We need the back of a machine's working space, between table and canopy. Datum: the middle of the table's rear edge, x right as seen from the front.

Two posts offer flat flanges from x ±410 to ±446, their rear faces 1.5 in front of the table's rear edge, with M5 nuts at ±419, at heights 80, 470 and 860. The canopy's skirt, 1.5 thick, lies on the same faces and hangs down to 890. The table has M5 threads at x 80 and 345, 52 in front of the rear edge. People must see the work from behind through a 300 x 140 view centred at height 652. Its clear pane is held by four M4 screws on 318 x 158. A 28 mm threaded connector sits at x -385, height 36. The wall also keeps the posts from racking under a 100 N sideways push at the canopy. 120 a year.

The wall must close a large area and tie two posts together, which a single sheet does in shear. I use 1.5 mm DC01, laser cut, folded and coated, 892 wide so that it ends where the posts' flat flanges end. It stops at 889.5, just under the skirt.

A push of 100 N at 890 mm makes 89 N m. Across the 838 mm between screw rows that is 106 N a row, or 35 N up or down on each of three M5 screws. The push itself also enters the sheet, at the top two screws: 100 N x 890 / 860 is 103 N, or 52 N sideways on each. Together that makes 63 N, which the friction under a tightened M5 screw holds.

The lower edge folds forward into a foot 65 deep and 720 wide. It stiffens the edge and takes the two table screws through 5.5 mm holes.

The view is cut with 10 mm corners. The pane's four screws get 5.4 mm holes for press-in nuts, since 1.5 mm sheet is too thin to thread. The connector has a 28.4 mm hole.

The model, in CadQuery:

```python
"""Rear wall. x right, y up from the table, z toward the front."""

import cadquery as cq

CLEAR = {3: 3.4, 4: 4.5, 5: 5.5, 6: 6.6, 8: 9}  # ISO 273, medium
CLINCH_HOLE = {4: 5.4, 5: 6.4, 6: 8.7}
SHEET = 1.5  # panels and covers, bent at a radius of one thickness
SIDES = (-1, 1)


def corners(width, height, x=0, y=0):
    return [(x + i * width / 2, y + j * height / 2) for i in SIDES for j in SIDES]


WIDTH = 900
DEPTH = 900
TABLE_Z = 680
CANOPY_Z = 1460
CANOPY_H = 135
CANOPY_SKIRT = 25
UPRIGHT_T = 2
UPRIGHT_H = CANOPY_Z + CANOPY_H - SHEET - TABLE_Z
WALL_SCREW_X, WALL_SCREW_ZS = 419, (760, 1150, 1540)
WALL_FOOT_W, WALL_FOOT = 720, 65
WALL_FOOT_SCREWS = [(80, 848), (345, 848)]
WINDOW_W = 300
WINDOW_H = 140
WINDOW_Z = 1332
WINDOW_SCREWS = corners(WINDOW_W + 18, WINDOW_H + 18, y=WINDOW_Z - TABLE_Z)
SOCKET_X, SOCKET_Z, SOCKET_THREAD = -385, 716, 28

x, y0 = WIDTH / 2 - 2 * UPRIGHT_T, 2 * SHEET
y1 = UPRIGHT_H - CANOPY_SKIRT + 1

# flat sheet with its round holes
sheet = (
    cq.Workplane("XY")
    .moveTo(0, (y0 + y1) / 2)
    .rect(2 * x, y1 - y0)
    .pushPoints(WINDOW_SCREWS)
    .circle(CLINCH_HOLE[4] / 2)
    .pushPoints([(s * WALL_SCREW_X, z - TABLE_Z) for s in SIDES for z in WALL_SCREW_ZS])
    .circle(CLEAR[5] / 2)
    .pushPoints([(SOCKET_X, SOCKET_Z - TABLE_Z)])
    .circle((SOCKET_THREAD + 0.4) / 2)
    .extrude(SHEET)
)

window = (
    cq.Workplane("XY", origin=(0, WINDOW_Z - TABLE_Z, 0))
    .rect(WINDOW_W, WINDOW_H)
    .extrude(SHEET)
    .edges("|Z")
    .fillet(10)
)

# foot, a right-angle bend off the lower edge
foot = (
    cq.Workplane("YZ", origin=(-WALL_FOOT_W / 2, 0, 0))
    .moveTo(y0, 0)
    .radiusArc((0, 2 * SHEET), 2 * SHEET)
    .lineTo(0, WALL_FOOT)
    .lineTo(SHEET, WALL_FOOT)
    .lineTo(SHEET, 2 * SHEET)
    .radiusArc((y0, SHEET), -SHEET)
    .close()
    .extrude(WALL_FOOT_W)
)

foot_holes = (
    cq.Workplane("XZ")
    .pushPoints([(sx, DEPTH - sy) for sx, sy in WALL_FOOT_SCREWS])
    .circle(CLEAR[5] / 2)
    .extrude(-SHEET)
)

wall = sheet.cut(window).union(foot).cut(foot_holes)

result = wall
```
